Design the driven roller that pushes solder wire to the iron. The wire is soft, 0.6 to 1.2 mm thick, with a flux core, and a sprung roller opposite presses it on.

The motor's shaft is 5 mm with a flat, and it sticks out 19 from the feeder's face. The wire runs 12 from that face, 8.2 from the shaft's axis. Fixed nozzles guide it to 5.5 before and after the pinch point; their points are 3.2 across. The motor gives 0.25 N m in normal use and turns once a second at most, and we want 50 mm of wire a second. The grip has to last through many spools of wire and flux. It should come off with one hand tool. 300 a year.

One turn a second and 50 mm/s call for a diameter of 16 mm (π × 16 = 50.3). At that radius the motor pushes with 0.25 N m / 8 mm = 31 N. At the nozzles' points the rim is 2.4 mm from the wire's middle, and the points are only 1.6 in radius, so they fit.

Smooth steel would slip on flux, so the rim is knurled. To keep the knurl sharp, the roller is 420 stainless, turned, then hardened to about 50 HRC. Hardening can distort the bore, so it is ground afterwards to 5.02.

The rim is 6 wide and centred on the wire. A 12 mm hub, 8 long, faces the motor and ends 1 mm from the feeder's face. It holds one M3 set screw for the shaft's flat, tapped before hardening. A 0.5 fillet eases the corner between hub and rim.

CAD program (FreeCAD, mm):

```python
"""Feed roller. z = 0 is the middle of the rim, where the wire runs; z points away from the feeder's face, which lies at z = -12."""

import FreeCAD as App
import Part
from FreeCAD import Vector

LEAD_IN = 0.4
ROLLER_D = 16
ROLLER_W = 6
ROLLER_HUB = (12, 8)
ROLLER_BORE = 5.02


def drill(shape, place, into, d, depth):
    return shape.cut(Part.makeCylinder(d / 2, depth, place, into))


def funnel(shape, place, into, d, mouth):
    return shape.cut(Part.makeCone(mouth / 2, d / 2, (mouth - d) / 2, place, into))


def tap_through(shape, place, into, size, thickness):
    # starts 1 mm outside, clear of the round face
    return drill(shape, place - into, into, size, thickness + 1)


def seat(shape, place, into, d, depth):
    """A hole finished to H7, here by grinding, with its lead-in."""
    shape = drill(shape, place, into, d, depth)
    return funnel(shape, place, into, d, d + 2 * LEAD_IN)


hub_d, hub_h = ROLLER_HUB
hub_end = -ROLLER_W / 2 - hub_h

roller = Part.makeCylinder(ROLLER_D / 2, ROLLER_W, Vector(0, 0, -ROLLER_W / 2))  # knurled
hub = Part.makeCylinder(hub_d / 2, hub_h, Vector(0, 0, hub_end))
roller = roller.fuse(hub).removeSplitter()

# the corner between hub and rim
corner = [
    e for e in roller.Edges
    if isinstance(e.Curve, Part.Circle)
    and abs(e.Curve.Radius - hub_d / 2) < 1e-4
    and abs(e.Curve.Center.z + ROLLER_W / 2) < 1e-4
]
roller = roller.makeFillet(0.5, corner)

roller = seat(roller, Vector(0, 0, hub_end), Vector(0, 0, 1), ROLLER_BORE, ROLLER_W + hub_h)
roller = tap_through(roller, Vector(hub_d / 2, 0, -(ROLLER_W + hub_h) / 2), Vector(-1, 0, 0), 3, hub_d / 2)

result = roller
Part.show(result)
```
